The lifting mast of a vineyard sprayer has two upright tubes, 70 mm square, at 480 mm centres. This beam joins them at their feet, which stand on a shelf; the shelf's top is the datum. The next beam lies 750 mm higher. When the machine sways, the boom pushes the mast sideways with about 2.2 kN. Two wheel chocks are stowed on the rear of the beam, 65 mm either side of the middle. Their hooks rest on its top, 80 mm above the shelf, and grip tongues fixed flat to its rear face. Spray and mud are constant. One goes into each of 40 machines a year.

Beam and uprights act as a frame against sway. With 2.2 kN across a panel 750 mm high, each corner takes 2.2 x 0.75/4 = 0.41 kN m. The chocks' hooks fix the height at 80 mm. The beam is 60 mm wide and set 5 mm rearward of the uprights' middle, so that its rear face is flush with them for the tongues. The welds are less plain: the rear wall ends over the uprights' rounded corners, 8 mm in radius, and leaves a groove to fill. The underside is level with the uprights' feet, so its edges are bevelled and the weld dressed flat for the shelf. The top takes a plain fillet, and so does the front, which ends on the uprights' flat. With a 5 mm wall and its rounded corners the section has 25,800 mm³ and sees 16 MPa, so it is there for stiffness.

I saw it from S355 box tube, 80 x 60 x 5, to 410 mm, the clear distance between the uprights. A tube of 80 x 70 would be flush at the front too, but it is not a standard size, and 40 beams take only 16 m a year, too little for a special rolling. The 80 x 60 x 5 is a fifth less stiff than an 80 x 70 x 6 would be, but with 1,030,000 mm⁴ its ends still turn by only 410,000 x 410/(6 x 210,000 x 1,030,000) = 0.00013, which is 0.1 mm over the panel's height. Welding closes both ends and the mast is then galvanised, so a 12 mm vent sits 25 mm from each end in the front wall, clear of the tongues.

The part in FreeCAD (millimetres):

```python
"""Foot beam. z runs along it from its left end, x forward and y up; the origin is in line with the uprights' middles, 40 above the shelf, and the section sits 5 behind it."""

import FreeCAD as App
import Part
from FreeCAD import Vector

X = Vector(1, 0, 0)
VENT = 12
MAST = (70, 70, 4)
MAST_X = 240
FOOT_BEAM = (60, 80, 5)


def rounded_bar(width, height, radius, length):
    """A bar along z, centred on it, with its long edges rounded."""
    bar = Part.makeBox(width, height, length, Vector(-width / 2, -height / 2, 0))
    return bar.makeFillet(radius, [e for e in bar.Edges if e.BoundBox.ZLength > length / 2])


BETWEEN_POSTS = 2 * MAST_X - MAST[0]
length = BETWEEN_POSTS

width, height, wall = FOOT_BEAM
piece = rounded_bar(width, height, 2 * wall, length)
piece = piece.cut(rounded_bar(width - 2 * wall, height - 2 * wall, wall, length))

reach = max(FOOT_BEAM)
for z in (25, length - 25):
    piece = piece.cut(Part.makeCylinder(VENT / 2, reach, Vector(0, 0, z), X))

result = piece.translated(Vector((FOOT_BEAM[0] - MAST[0]) / 2, 0, 0))  # rear face flush with the uprights
Part.show(result)
```
